Each folding arm of a crop-spraying drone is locked open by one hand-turned part, 6,000 a year. Heights are from the top of the hinge's inner boss. The boss is 26 mm thick, with an M10 x 1.5 thread in its upper 15 mm and a reamed 8 mm hole from 17.5 mm down. The arm's lug lies from 27.5 to 35 mm down, also with a reamed 8 mm hole. The part must pin the lug against about 0.8 kN along the arm, and clear it completely after five turns. A lever with a 10 mm bore, 8 mm high, goes on top. Its blade has to sweep over the hinge collar, which rises 5 mm above the boss beside it. A wave washer, 10.3 x 16 x 0.5 mm, lies on the boss to keep vibration from loosening the lock. Expect dust and corrosive spray.

Pin, thread and post are one piece turned from 303 stainless, which resists the spray and machines easily.

The lower end is a 7.92 mm dog that runs in both reamed holes. It stops 34.5 mm below the boss's top, just inside the lug, and its tapered tip finds the hole. Five turns raise it 7.5 mm, to 0.5 mm above the lug. Loaded 4.2 mm below the boss, it bends at 800 × 4.2 / 48.8 mm³ = 69 MPa.

Above the dog is 10 mm of M10 thread, then an 8 mm neck where the thread runs out. A 16 mm foot draws the wave washer flat, and the washer's spring keeps the thread loaded. The post carries the lever's seat 9.5 mm above the boss, so the blade passes over the collar. The top is knurled to 10.06 mm, so the lever presses on in whichever direction suits once the screw is tight.

The model, in CadQuery:

```python
"""Lock screw. The post on the hinge's inner boss. Its dog pins the arm's lug in reamed holes, and its foot is drawn down on a wave washer; the top is knurled for the lever. z points up, from 17.5 mm below the boss's top."""

import cadquery as cq

EAR_OUT = 17.5
LOCK_D = 10
LOCK_TAPPED = 15
DOG_D = 8
LOCK_WAVE, POST_FOOT_D, POST_FOOT_TOP, POST_D = 0.5, 16, 23, 12
LEVER_Z = 27
LEVER_H = 8

DOG_R, DOG_END, LOCK_SEAT = DOG_D / 2 - 0.04, 0.5 - EAR_OUT, EAR_OUT + LOCK_WAVE
LOCK_THREAD = (EAR_OUT - LOCK_TAPPED + 2.5, LOCK_SEAT - 3)
LOCK_SHANK = [(DOG_R - 0.6, DOG_END), (DOG_R, DOG_END + 1.6), (DOG_R, LOCK_THREAD[0]), (LOCK_D / 2, LOCK_THREAD[0] + 1), (LOCK_D / 2, LOCK_SEAT), (POST_FOOT_D / 2, LOCK_SEAT),
              (POST_FOOT_D / 2, POST_FOOT_TOP - 0.5)]
LOCK_POST = [(LOCK_D / 2 - 0.5, LEVER_Z + LEVER_H), (LOCK_D / 2 + 0.03, LEVER_Z + LEVER_H - 0.8), (LOCK_D / 2 + 0.03, LEVER_Z), (POST_D / 2, LEVER_Z), (POST_D / 2, POST_FOOT_TOP),
             (POST_FOOT_D / 2 - 0.5, POST_FOOT_TOP)]

screw = (
    cq.Workplane("XZ")
    .polyline([(0, DOG_END), *LOCK_SHANK, *reversed(LOCK_POST), (0, LEVER_Z + LEVER_H)])
    .close()
    .revolve(360, (0, 0, 0), (0, 1, 0))
)
undercut = (
    cq.Workplane("XY", origin=(0, 0, LOCK_THREAD[1]))
    .circle(LOCK_D)
    .circle(DOG_D / 2)
    .extrude(LOCK_SEAT - LOCK_THREAD[1])
)

result = screw.cut(undercut)
```
